- Hangs a tool disc from a reducer's shaft and turns it.
- Datum: shaft axis and the disc's top face; heights upwards.
- Shaft: 22 mm, from height 5 to a 28 mm shoulder at 49. Key 6 x 6 x 40, 3.5 deep in the shaft; M8 thread in the end, pulled up with 11 kN through a 30 mm washer, 8 thick.
- Disc: 40 mm bore, 7.5 mm thick there. Six M6 screws from below on a 65 mm circle, reaching 12.5 mm above its top face. Nothing may come lower than 15 mm under that face; the M8 head is 8 mm high.
- The reducer's fixed cap begins at height 50; a switch bracket stands 50.5 mm from the axis.
- Loads: 56 N m, 169 at peak; 10 N m of tilt; 200 N hanging.
- 500 a year.

The disc must run true to the shaft, so bore, spigot and disc face are turned in one chucking from 6061-T6. The bore is 22 H7. The spigot is 39.96 mm and 5 long, inside the disc's 7.5.

A 90 mm face spreads the tilt and surrounds the 65 mm screw circle, 5.5 mm clear of the switch bracket. The body is 49 high, so it meets the shoulder and stays 1 mm below the fixed cap.

The keyway is broached right through. On the key's straight 34 mm, 2.5 high, the peak of 169 N m gives 181 MPa. The alloy yields at about 240, so aluminium will do.

A 33 mm recess runs up through the spigot to 4 mm above the disc's face. The washer seats there, 1 mm short of the shaft's end, so the screw clamps the hub and not the shaft. The M8 head then ends 12 mm below the disc's face. Six blind M6 threads are 14 deep.

The part in FreeCAD (millimetres):

```python
"""Hub."""

import math
import FreeCAD as App
import Part
from FreeCAD import Vector

EDGE = 0.5  # chamfer and lead-in of turned edges and bores
FIT = 0.04  # taken off a spigot
TAP_DRILL = {4: 3.3, 5: 4.2, 6: 5, 8: 6.8}
THREAD_DEPTH = {4: 10, 5: 13, 6: 14, 8: 17}  # of blind threads
DRILL_DEPTH = {4: 12.5, 5: 15.5, 6: 17, 8: 21}
HUB_D, HUB_H = 90, 49
HUB_SPIGOT_D, HUB_SPIGOT_H = 40, 5
HUB_CIRCLE, HUB_SCREWS = 65, 6
HUB_RECESS_D, HUB_RECESS_H = 33, 4
KEY_W = 6
KEY_IN_HUB = 2.8
SHAFT_D = 22


def polar(r, angle):
    return Vector(r * math.cos(math.radians(angle)), r * math.sin(math.radians(angle)), 0)


def circle_of(d, count, start=0):
    return [polar(d / 2, start + 360 * k / count) for k in range(count)]


def stepped(z, *steps):
    """Corners, in the XZ plane, of a turned contour that starts at z; each step is (diameter, the z at which it ends)."""
    points = []
    for d, end in steps:
        points += [Vector(d / 2, 0, z), Vector(d / 2, 0, end)]
        z = end
    return points


def half_section(outside, inside, edge=EDGE):
    """The closed half section of a turned piece, with a chamfer on every square outer corner."""
    loop = outside + inside[::-1]
    points = []
    for before, corner, after in zip(loop[-1:] + loop, loop, loop[1:] + loop):
        come, go = (corner - before).normalize(), (after - corner).normalize()
        cut = go.cross(come).y > 0.9
        points += [corner - come * edge, corner + go * edge] if cut else [corner]
    return points


HUB_HOLES = circle_of(HUB_CIRCLE, HUB_SCREWS)
HUB_SECTION = half_section(
    stepped(-HUB_SPIGOT_H, (HUB_SPIGOT_D - FIT, 0), (HUB_D, HUB_H)),
    stepped(-HUB_SPIGOT_H, (HUB_RECESS_D, HUB_RECESS_H), (SHAFT_D, HUB_H)))


def outline(points):
    return Part.Face(Part.makePolygon(points + points[:1]))


def drilled(part, points, d, depth):
    """Holes that go up from the points."""
    return part.cut([Part.makeCylinder(d / 2, depth, p) for p in points])


def tapped(part, points, m):
    """Blind threads, with the tap drill's hole beyond them."""
    part = drilled(part, points, m, THREAD_DEPTH[m])
    return drilled(part, points, TAP_DRILL[m], DRILL_DEPTH[m])


hub = outline(HUB_SECTION).revolve(Vector(0, 0, 0), Vector(0, 0, 1), 360)
hub = hub.cut(Part.makeBox(SHAFT_D / 2 + KEY_IN_HUB, KEY_W, HUB_H, Vector(0, -KEY_W / 2, 0)))
hub = tapped(hub, HUB_HOLES, 6)

result = hub
Part.show(result)
```
